After each pull on a model engine's starter, this spring winds the cord back on its spool.
- The cord runs at a radius of 10.5 mm and comes out 350 mm, so the spool makes 5.3 turns.
- Pull on the cord: at least 1 N with the handle home, so that it stays seated, and no more than 5 N at full reach.
- Room: a round space 29 mm across and 4.7 mm deep about the spool's axis.
- Inner anchor: the spool's hub, 8.4 mm in diameter, with a slot 1.4 mm wide.
- Outer anchor: a fixed post, 1.7 mm in diameter, 14.25 mm from the axis, in a small pocket.
- It must not wind solid before the cord ends.
- Fuel, oil and damp get in. 20,000 a year.

More than five turns in a flat space call for a spiral of strip. Stainless 301 spring strip resists the damp and is coiled and formed without plating.

The strip is 0.2 × 4 mm and 884 mm long. With 3.5 turns of preload its torque is 190,000 × 0.00267 × 22 / 884 = 12.6 N·mm, or 1.2 N at the cord. At full reach, 8.8 turns, it is 3.0 N, and the strip is stressed to about 1,200 MPa. That is high, so its life needs a test.

With the handle home it has 14 turns, preload included. The cord adds 5.3, and it would wind solid at about 20.7, which leaves more than one turn to spare.

The inner end is a 1.4 mm tab in the hub's slot. The outer end folds back round the post on a 1 mm radius, with a 2.5 mm tail, so the pull holds it on.

CAD program (CadQuery, mm):

```python
"""Recoil spring."""

import cadquery as cq

HUB_R = 4.2
STRIP = (0.2, 4)
HOOK_R = 1
HOOK_L = (1.4, 2.5)
SPRING_R = [HUB_R + HOOK_R, 6, 6.8, *[7.5 + 0.23 * k for k in range(26)]]  # at each half turn: 14 turns at rest, 19.3 with the cord out, 20.7 wound tight
SPRING_RADII = [(a + b) / 2 for a, b in zip(SPRING_R, SPRING_R[1:])]
SPRING_START = (HUB_R - HOOK_L[0], -HOOK_R)


def spring_path():
    """Half turns that grow anticlockwise, from a tab in the hub to a hook folded back round the post; the cord turns the spool clockwise, which winds it tighter."""
    path = (
        cq.Workplane("XY")
        .moveTo(*SPRING_START)
        .lineTo(HUB_R, -HOOK_R)
        .tangentArcPoint((HOOK_R, HOOK_R))
    )
    x, side = SPRING_R[0], 1
    for r in SPRING_RADII:
        path = path.threePointArc((x - side * r, side * r), (x - 2 * side * r, 0))
        x, side = x - 2 * side * r, -side
    return (
        path.threePointArc((x + HOOK_R, HOOK_R), (x + 2 * HOOK_R, 0))
        .lineTo(x + 2 * HOOK_R, -HOOK_L[1])
        .wire()
    )


path = spring_path()
result = (
    cq.Workplane("YZ", origin=(*SPRING_START, 0))
    .rect(*STRIP)
    .sweep(path, transition="transformed")
)
```
